This part is the roof of a small racing quadcopter's electronics cage. It ties the tops of four standoffs together and shields the boards when the craft lands upside down.

Take the craft's centre as datum, x to the left and y to the tail. The standoffs are 5 mm across, tapped M3 to a depth of 8 mm, and stand at (±13.5, ±23.5). Under the middle lies a 27 mm square video transmitter that relies on the rotors' wash for cooling. Propellers of 51 mm radius turn at (±57.5, ±63.5), close to the plate's level, so stay well outside those circles.

For strength, assume that a whole crash force of 150 N arrives in the plate's plane at any one standoff. It is used outdoors, and mass matters. Yearly need: 300.

A flat plate does the whole job, so it is drilled and routed from 2 mm 7075-T6 sheet and anodised. An M3 x 8 screw then has 6 mm of thread in the standoff.

The outline is about 35 x 56 mm. Its corners are cut back toward the propellers and clear the blade tips by nearly 5 mm. At the tightest hole about 1.7 mm of metal remains to the edge. With 150 N on it, the shear there is 150 / (2 × 2 × 1.7) = 22 MPa, so the edge could hardly tear out.

An X-shaped window over the transmitter lets air reach it, and two triangles ahead of it save more metal. Behind are four slots of 4.8 x 1.5 mm for cable ties. Window corners have a 0.8 mm radius and the outline 1.2 mm, which a small cutter can follow.

The part in build123d (millimetres):

```python
"""Top plate."""

from build123d import *

TOP_T = 2
POST_X = 13.5
POST_Y = 23.5
M3_CLEAR = 3.2
TOP_HALF = [(0, 24.2), (13.4, 28.4), (17.4, 24.9), (15.6, 18), (17.5, 0), (15.5, -18.3), (17.2, -24.6), (13.3, -28.3), (7.5, -26.3), (0, -27.4)]
TOP_CROSS = [(0.2, 3), (1.5, 7.5), (6.1, 7.5), (2.1, 0), (5.2, -5.9), (2, -5.9), (0.2, -2.3), (-2.3, -7.6), (-5.6, -7.6), (-2, 0), (-5.4, 6.6), (-1, 6.6)]
TOP_TRIANGLE = [(8.7, -10.6), (4.6, -13.8), (10, -17.7)]
TIE_X, TIE_Y, TIE_L, TIE_W = 4.4, (14.6, 20.7), 4.8, 1.5
WINDOW_R, EDGE_R = 0.8, 1.2
ROTORS = {"front left": (1, -1, -1, 98), "front right": (-1, -1, 1, 77), "rear right": (-1, 1, -1, 24), "rear left": (1, 1, 1, 3.5)}


def four(x, y):
    return [(sx * x, sy * y) for sx, sy, _, _ in ROTORS.values()]


def both_sides(half):
    return half + [(-x, y) for x, y in half[::-1] if x]


def outline(points, radius=0):
    with BuildSketch() as shape:
        with BuildLine():
            Polyline(*points, close=True)
        make_face()
        if radius:
            fillet(shape.vertices(), radius)
    return shape.sketch


with BuildPart() as plate:
    extrude(outline(both_sides(TOP_HALF), EDGE_R), amount=TOP_T, dir=(0, 0, 1))
    for window in (TOP_CROSS, TOP_TRIANGLE, [(-x, y) for x, y in TOP_TRIANGLE]):
        extrude(outline(window, WINDOW_R), amount=TOP_T, dir=(0, 0, 1), mode=Mode.SUBTRACT)
    with BuildSketch():
        with Locations(*[(side * TIE_X, y) for side in (1, -1) for y in TIE_Y]):
            SlotOverall(TIE_L, TIE_W, rotation=90)  # cable-tie slots
    extrude(amount=TOP_T, mode=Mode.SUBTRACT)
    with Locations(*four(POST_X, POST_Y)):
        Hole(M3_CLEAR / 2)

result = plate.part
```
